A switch body is pushed through a door-trim opening and must then stay there. Two of these parts, on opposite walls, do the holding: 200,000 a year.

Measured rearward from the trim's front face and outward from the body wall:
1. Trim 7.5 to 8 thick; the opening's edge is 2.8 off the wall at its rear.
2. The part slides on from behind between ribs 21.6 apart, under two lugs whose undersides are 1.5 off the wall and reach back to 4.5.
3. Two catches, 0.35 high and 2 wide, stand just inside the ribs with their faces at 9.8. The bezel's back, at 0, is the front stop.
4. Each part's share: at most 50 N to push in, at least 25 N against pulling out, with the bezel drawn against the trim.
5. Humid cabin air.

The part has to yield as the trim passes and spring back, and also lock itself to the body. I stamp it from 0.3 mm stainless spring steel 301 in a progressive die and blacken it. Bends have a 1.2 radius, four thicknesses.

The spine lies under the lugs. Two outer legs, 1.6 wide at their ends, come down to the wall and snap behind the catches; a middle tab stops against the bezel.

The tongue, up to 13.8 wide, is a bow whose far end rests on the wall. Borne at both ends, it is stiffer than a free finger of the same strip. Its crest stands 3.2 off the wall, 0.4 beyond the opening's edge, and the trim's rear edge sits on the front slope, which pulls the bezel in.

Slots separate legs from tongue so that each bends alone. Stress in passing is estimated at 1250 MPa, near the strip's limit. Hold may fall to about 20 N each at the tolerance end, which misses the 25.

The model, in OpenSCAD:

```openscad
// Panel clip.

$fn = 96;

PLAY = 0.1;
LUG_GAP = 1.5;

CLIP_W = 21.1;
TAB_END = 0.45;
MIDDLE_END = 0.1;
TAB_BEND = 2.4;
TAB_W = 5.2;
SLIT_W = 0.8;
SLIT_END = 3;

FOOT_END = 9.7;
FOOT_BEND = 6.2;
FOOT_W = 1.6;
SLOT_X = 6.1;
SLOT_W = 2.2;
SLOT_END = 4.4;

TONGUE_BEND = 5.8;
CREST_Y = 8.2;
TONGUE_END = 12.6;
TONGUE_W = 13.8;

CLIP_T = 0.3;  // spring-temper strip
CLIP_BEND_R = 1.2;
TAB_RISE = 1.1;
CREST_RISE = 2.1;
TONGUE_END_Z = 0.25;

SPINE_Z = LUG_GAP - CLIP_T / 2;
FOOT_Z = CLIP_T / 2;

// outer tabs, and legs that end at the catches
ARCH = [[TAB_END, FOOT_Z], [TAB_BEND, SPINE_Z], [FOOT_BEND, SPINE_Z], [FOOT_END, FOOT_Z]];

// middle tab, which stops against the bezel, and tongue
BOW = [[MIDDLE_END, SPINE_Z + TAB_RISE], [TAB_BEND, SPINE_Z], [TONGUE_BEND, SPINE_Z],
       [CREST_Y, SPINE_Z + CREST_RISE], [TONGUE_END, TONGUE_END_Z]];

eps = 0.01;

function unit(v) = v / norm(v);

// Points of the arc that rounds corner p between its neighbours a and b.
function rounded(a, p, b, r) =
    r == 0 ? [p] :
    let (
        u = unit(a - p),
        v = unit(b - p),
        half_angle = acos(u * v) / 2,
        centre = p + unit(u + v) * r / sin(half_angle),
        start = p + u * r / tan(half_angle) - centre,
        sweep = (180 - 2 * half_angle) * sign(cross(v, u)),
        n = max(1, ceil($fn * abs(sweep) / 360))
    )
    [for (k = [0:n])
        let (t = sweep * k / n)
        centre + [start.x * cos(t) - start.y * sin(t), start.x * sin(t) + start.y * cos(t)]];

// A flat shape from its corners [x, y, radius].
module outline(corners) {
    n = len(corners);
    xy = [for (c = corners) [c[0], c[1]]];
    polygon([for (i = [0:n - 1])
        each rounded(xy[(i + n - 1) % n], xy[i], xy[(i + 1) % n], corners[i][2])]);
}

// Strip that follows a centre line in YZ, with this inner radius in its bends.
module bent_strip(points, thickness, radius, width) {
    last = len(points) - 1;
    steps = [for (i = [0:last - 1]) unit(points[i + 1] - points[i])];
    normals = [for (d = steps) [-d.y, d.x]];

    // s is 1 for the left side and -1 for the right
    function side_corner(i, s) =
        let (
            m = normals[max(i - 1, 0)],
            n = normals[min(i, last - 1)],
            p = points[i] + s * (m + n) * (thickness / 2 / (1 + m * n)),
            turn = s * cross(m, n),
            r = turn > 1e-6 ? radius : turn < -1e-6 ? radius + thickness : 0
        )
        [p.x, p.y, r];

    rotate([90, 0, 90])
        linear_extrude(width, center = true)
            outline(concat(
                [for (i = [0:last]) side_corner(i, -1)],
                [for (i = [last:-1:0]) side_corner(i, 1)]
            ));
}

// Corners of one half of the clip, from the middle tab round to the tongue.
function clip_half(tab_end, middle_end, foot_end, tongue_end) =
    let (tab = TAB_W / 2, edge = CLIP_W / 2)
    [
        [tab, middle_end, 0.4],
        [tab, SLIT_END, 0.35],
        [tab + SLIT_W, SLIT_END, 0.35],
        [tab + SLIT_W, tab_end, 0.4],
        [edge, tab_end, 0.4],
        [edge, foot_end, 0.3],
        [edge - FOOT_W, foot_end, 0.3],
        [SLOT_X + SLOT_W / 2, SLOT_END, 1],
        [SLOT_X - SLOT_W / 2, SLOT_END, 0.9],
        [TONGUE_W / 2, tongue_end, 0.3]
    ];

// Both halves of an outline that is symmetric about x = 0.
function both_halves(c) =
    concat(c, [for (i = [len(c) - 1:-1:0]) [-c[i][0], c[i][1], c[i][2]]]);

half = clip_half(TAB_END - PLAY, MIDDLE_END - PLAY, FOOT_END + PLAY, TONGUE_END + PLAY);
slit = (TAB_W + SLIT_W) / 2;
divide = [
    [slit, -1, 0],
    [slit, SLIT_END + 0.3, 0],
    [SLOT_X, SLOT_END - 0.3, 0],
    [SLOT_X, SLOT_END + 0.5, 0],
    [CLIP_W / 2 - FOOT_W, TONGUE_END + 1, 0]
];

module plan() {
    linear_extrude(10, center = true)
        outline(both_halves(half));
}

module middle(grow = 0) {
    linear_extrude(10, center = true)
        offset(delta = grow)
            outline(both_halves(divide));
}

intersection() {
    union() {
        difference() {
            bent_strip(ARCH, CLIP_T, CLIP_BEND_R, CLIP_W + 1);
            middle();
        }
        // the two strips overlap by eps where both are flat
        intersection() {
            bent_strip(BOW, CLIP_T, CLIP_BEND_R, CLIP_W + 1);
            middle(eps);
        }
    }
    plan();
}
```
